Three small servo motors in each robot arm share one shaft design, 900 a year, for 0.54 N m at peak and 5,850 rpm. With the motor's mounting face as z 0 and the output side positive, 6 x 13 x 5 mm bearings sit at z −6 to −1 and −42 to −37, a magnet rotor with an 8 mm bore is bonded on from z −31.5 to −11.5, and a brake hub with a 6 mm D-bore sits at −49.3 to −44.5. An encoder magnet 6 mm across is glued to the rear end at z −58.5; at the front a 6 mm D-bore pulley ends at z 24 and pulls sideways with up to 100 N at z 20, or else a reducer's input sits from z 9, behind a lip seal at z 5.5 to 7.5.

With 100 N acting 23.5 mm from the middle of the front bearing, the 6 mm journal bends at 2,350 / 21.2 = 111 MPa. C45 takes that, and it can also be hardened under the seal lip.

The diameters step up to the middle, so everything goes on from its own end. The rotor slides over a 7.96 mm seat, which leaves room for adhesive, and stops against a 10 mm collar at z −11.5. That seat's rear end, at −37, is the rear bearing's shoulder. A short 8 mm step at −6 is the front one, and keeps the collar off the bearing's seal. Both journals are ground to 6.006 mm for a light press.

Flats 0.5 mm deep drive the hub and the output. The front flat starts at z 9, past the seal, so the lip always runs on a full round. One shaft then serves both kinds of output.

CAD program (build123d, mm):

```python
"""Motor shaft 38."""

import math
from collections import namedtuple
from build123d import *

FRONT = Vector(1, 0, 0)
LEAD_IN = 0.5
RECESS = 1.5  # depth of a pilot
TIGHT, SNUG = 0.01, 0.006  # shafts in large and in small bearings, within k5 (ISO 286)
GLUE_GAP = 0.04
Thread = namedtuple("Thread", "pitch clear head sink")
METRIC = {2: Thread(0.4, 2.4, 3.8, 4.4), 2.5: Thread(0.45, 2.9, 4.5, 5.2), 3: Thread(0.5, 3.4, 5.5, 6.2), 4: Thread(0.7, 4.5, 7, 8),
          5: Thread(0.8, 5.5, 8.5, 9.5), 6: Thread(1, 6.6, 10, 11), 8: Thread(1.25, 9, 13, 15), 10: Thread(1.5, 11, 16, 22)}


def arcs(outline):
    """Centre, radius, start, middle and end of each arc."""
    heads = [math.atan2(b[1] - a[1], b[0] - a[0]) - math.asin((b[2] - a[2]) / math.dist(a[:2], b[:2])) for a, b in zip(outline, outline[1:] + outline[:1])]
    found = []
    for (u, v, r), come, go in zip(outline, heads[-1:] + heads, heads):
        turn = (go - come) % math.tau if r > 0 else -((come - go) % math.tau)
        found.append(((u, v), r, *[(u + r * math.sin(t), v - r * math.cos(t)) for t in (come, come + turn / 2, come + turn)]))
    return found


def slot_arcs(radius, start, end, wide):
    """The same for a slot that follows a circle about the origin, from one angle to another."""
    r, angles = wide / 2, (start, (start + end) / 2, end)
    head, tail = [(polar(radius, a), r, *[polar(r, a + turn + k, polar(radius, a)) for k in (0, 90, 180)]) for a, turn in ((end, 0), (start, 180))]
    return [((0, 0), radius + r, *[polar(radius + r, a) for a in angles]), head, ((0, 0), r - radius, *[polar(radius - r, a) for a in angles[::-1]]), tail]


def sketch(plane, outline):
    bends = [[plane.from_local_coords(p) for p in arc[2:]] for arc in arcs(outline)]
    edges = [e for a, b in zip(bends, bends[1:] + bends[:1]) for e in (Edge.make_three_point_arc(*a), Edge.make_line(a[2], b[0]))]
    return Face(Wire(edges))


def oblong(u0, v0, u1, v1, r):
    return [(u0 + r, v0 + r, r), (u1 - r, v0 + r, r), (u1 - r, v1 - r, r), (u0 + r, v1 - r, r)]


def polar(r, angle, centre=(0, 0)):
    return centre[0] + r * math.cos(math.radians(angle)), centre[1] + r * math.sin(math.radians(angle))


def across(x):
    """The plane at x, with u along y and v along z."""
    return Plane.YZ.offset(x)


def section(points):
    """Half of a round piece's section, as (r, z)."""
    return Face(Wire.make_polygon([(r, 0, z) for r, z in points]))


Turned = namedtuple("Turned", "start outside inside edge", defaults=((), LEAD_IN))  # outside, inside: steps (diameter, up to z)


def profile(piece):
    """A turned piece's section, anticlockwise, with its outer corners chamfered."""
    def stairs(steps):
        starts = [piece.start] + [z for _, z in steps]
        return [p for (d, z), z0 in zip(steps, starts) for p in ((d / 2, z0), (d / 2, z))]

    corners = stairs(piece.outside) + stairs(piece.inside or [(0, piece.outside[-1][1])])[::-1]
    points = []
    for a, b, c in zip(corners[-1:] + corners, corners, corners[1:] + corners[:1]):
        if b[0] and (b[0] - a[0]) * (c[1] - b[1]) > (b[1] - a[1]) * (c[0] - b[0]):
            size = min(piece.edge, 0.3 * math.dist(a, b), 0.3 * math.dist(b, c))
            points += [tuple(q + (p - q) * size / math.dist(n, b) for p, q in zip(n, b)) for n in (a, c)]
        else:
            points.append(b)
    return points


Cut = namedtuple("Cut", "kind note at way d depth outline plane cored fine", defaults=(0, 0, None, None, 0, 0))


def spots(plane, points):
    return [plane.from_local_coords(p) for p in points]


def pocket(note, plane, way, outline, depth, cored=0):
    """cored: the width of metal inside the outline, where the middle is open already."""
    return [Cut("pocket", note, plane.origin, way, 0, depth, outline, plane, cored)]


def core_hole(cut):
    """Diameter and depth of the drilling under a thread or a reamed hole."""
    if cut.kind == "tap":
        pitch = cut.fine or METRIC[cut.d].pitch
        return round(cut.d - pitch, 2) if cut.d <= 3 else round(cut.d - pitch + 0.01, 1), cut.depth + 2 * pitch
    return round(cut.d - 0.2, 1), cut.depth + 1


def cutter(cut):
    """What a feature takes away."""
    mouth, r, deep = Plane(cut.at, z_dir=cut.way), cut.d / 2, -cut.depth
    point = math.tan(math.radians(20))
    if cut.kind == "face":
        return Solid.make_box(800, 800, 60, mouth.shift_origin(mouth.from_local_coords((-400, -400))))
    if cut.kind == "pocket":
        return Solid.extrude(sketch(cut.plane, cut.outline), cut.way * deep)
    if cut.kind == "groove":
        edges = [Edge.make_three_point_arc(*spots(cut.plane, arc[2:])) for arc in slot_arcs(*cut.outline, cut.d)]
        return Solid.extrude(Face(Wire(edges)), cut.way * deep)
    if cut.kind == "drill":
        points = [(r, 0), (r, deep), (0, deep - r * point)]
    elif cut.kind in ("tap", "ream"):
        core, under = core_hole(cut)
        points = [(r, 0), (r, deep), (core / 2, deep), (core / 2, -under), (0, -under - core / 2 * point)]
    elif cut.kind == "bore":
        points = [(r + LEAD_IN, 0), (r, -LEAD_IN), (r, deep), (0, deep)]
    else:
        points = [(r, 0), (r, deep), (0, deep)]
    return Solid.revolve(section([(0, 0), *points]), 360, Axis.Z).moved(mouth.location)


def features(cuts):
    """The cutters, gathered by what they are for."""
    return [[cutter(cut) for cut in cuts if cut.note == note] for note in dict.fromkeys(cut.note for cut in cuts)]


Motor = namedtuple("Motor", "name size corner pcd screw tie tie_long pilot stator stack ends rotor seat shaft flat_from bearing wall shield brake brake_long brake_pcd brake_screw cap lead bush socket_y rating")
SMALL = Motor("38", 38, 4, 45, 3, 2.5, 12, 17, 33, 20, 3.5, 17, 8, 6, 9, "686", 6, 5.5, 32, 14, 26, 2, 37, 0.95, 3.2, 10.5, "200 V 80 W 0.18 N m")
SHAFT_OUT = 24
WINDING_GAP = 2  # air between the end turns and the housing
CAP_ABOVE_BRAKE = 13
ENCODER_POST = 5.5
PLUG_HIGH = 10
FLAT = 0.5  # depth of a shaft's flat
HUB_FROM = 0.5
Stations = namedtuple("Stations", "stack_front stack_back housing shield brake board cap plug")


def stations(m):
    """Where each part of a motor ends, along its axis."""
    front = -m.wall - WINDING_GAP - m.ends
    housing = front - m.stack - m.ends - WINDING_GAP - RECESS
    brake = housing - m.shield - m.brake_long
    cap = brake - CAP_ABOVE_BRAKE
    return Stations(front, front - m.stack, housing, housing - m.shield, brake, brake - ENCODER_POST, cap, cap - PLUG_HIGH / 2)


def journal(bore):
    return bore + (TIGHT if bore > 12 else SNUG)


def motor_shaft(m):
    z = stations(m)
    return Turned(z.brake - 0.5, [(journal(m.shaft), z.housing + RECESS), (m.seat - GLUE_GAP, z.stack_front), (m.seat + 2, -m.wall - 1), (m.seat, -m.wall), (journal(m.shaft), SHAFT_OUT)], edge=0.3)


def flat(note, d, z0, z1):
    """A flat on the +x side of a shaft along z."""
    return pocket(note, across(d / 2 + 1), FRONT, oblong(-d / 2 - 4, z0, d / 2 + 4, z1, 3.2), 1 + FLAT)


def motor_shaft_cuts(m):
    z = stations(m)
    return flat("flat for the pulley", m.shaft, m.flat_from, SHAFT_OUT + 4) + flat("flat for the brake hub", m.shaft, z.brake - 5, z.shield - HUB_FROM)


shape = motor_shaft(SMALL)
cuts = motor_shaft_cuts(SMALL)

with BuildPart() as piece:
    revolve(section(profile(shape)), Axis.Z)
    for feature in features(cuts):
        add(feature, mode=Mode.SUBTRACT)

result = piece.part
```
